Levelling links keep a robot's wrist upright. Each link end swings on an overhung pin that stands out of an iron boss; this is that pin.

Heights are from the boss's face.
- Boss: bore 32 mm, at least 39 mm deep. The pin goes in from this side.
- Bearing in the link: 30 × 62 × 23.8 mm, its inner ring from 10 to 33.8 mm. The ring must be clamped endwise by a cover, 80 mm across, that goes on from outside. The cover's spigot, 29.9 mm across, reaches into the ring's bore, down to 31 mm.
- The link's eye begins 4 mm from the boss and must not rub on it.
- Load: 10 kN across the bearing's middle, reversing.
- The pin stays in its boss for life; the link must come off.

Four pins per robot make 4,000 a year.

The load acts 21.9 mm out from the boss, so the pin is a short cantilever: 10 kN × 21.9 mm = 219 N m. In the 32 mm root that is 68 MPa, easy for 42CrMo4. It is turned from bar, and its seats are ground.

The root is 36 mm long and 0.05 mm oversize, pressed into the bore for good. A collar 40 mm across and 10 mm high stops it at the boss's face. The same collar spaces the bearing, which keeps the eye 4 mm clear.

The bearing seat is 15 µm under 30 mm, so the link slides on and off by hand. It ends at 30 mm, 3.8 mm short of the ring's outer face and 1 mm short of the cover's spigot. The cover therefore bears on the ring and not on the pin.

An M10 thread, 25 mm deep in the end, takes the cover's screw.

The model, in FreeCAD:

```python
"""Link pin."""

import math
import FreeCAD as App
import Part
from FreeCAD import Vector

PRESS = 0.05
G6 = 0.015  # off a ground seat that slides into its bore or bearing
PITCH = {3: 0.5, 4: 0.7, 5: 0.8, 6: 1, 8: 1.25, 10: 1.5, 12: 1.75, 16: 2, 20: 2.5, 24: 3}
LINK_BEARING_D = 30
LINK_COLLAR = 10
LINK_PIN_D = 32
LINK_PIN_L = 36
Z = Vector(0, 0, 1)
ORIGIN = Vector(0, 0, 0)


def turned(profile, centre=ORIGIN):
    """The solid of a profile of (radius, height) about an upright axis."""
    points = [centre + Vector(r, 0, z) for r, z in profile]
    face = Part.Face(Part.makePolygon(points + points[:1]))
    return face.revolve(centre, Z, 360)


def pilot_of(d, depth):
    """Diameter and full depth of the drill that goes before a tap."""
    return round(d - PITCH[d] + 0.001, 1), depth + 2.5 * PITCH[d]


def point_of(d):
    """Length of a 140 degree drill point."""
    return d / 2 * math.tan(math.radians(20))


def tapped(point, d, depth):
    """The waste of a tapped hole going down from point."""
    r = d / 2
    pilot, full = pilot_of(d, depth)
    profile = [(0, 0), (r, 0), (r, -depth), (pilot / 2, -depth), (pilot / 2, -full), (0, -full - point_of(pilot))]
    return turned(profile, point)


def stepped(start, *lands, chamfer=1):
    """The outside of a shaft as (radius, z): lands are (diameter, where it ends); ends and steps are chamfered."""
    points, z = [], start
    sizes = [0, *[d for d, _ in lands], 0]
    for k, (d, end) in enumerate(lands):
        first, last = (step if step < chamfer + 0.9 else chamfer for step in (max(d - other, 0) / 2 for other in (sizes[k], sizes[k + 2])))
        points += [(d / 2 - first, z), (d / 2, z + chamfer * bool(first)), (d / 2, end - chamfer * bool(last)), (d / 2 - last, end)]
        z = end
    return [p for k, p in enumerate(points) if k == 0 or math.dist(p, points[k - 1]) > 1e-6]


LINK_PIN_END = 30
LINK_PIN = stepped(-LINK_PIN_L, (LINK_PIN_D + PRESS, 0), (40, LINK_COLLAR), (LINK_BEARING_D - G6, LINK_PIN_END))

part = turned(LINK_PIN + [(0, LINK_PIN_END), (0, -LINK_PIN_L)])
cover_screw = tapped(Z * LINK_PIN_END, 10, 25)

result = part.cut(cover_screw)
Part.show(result)
```
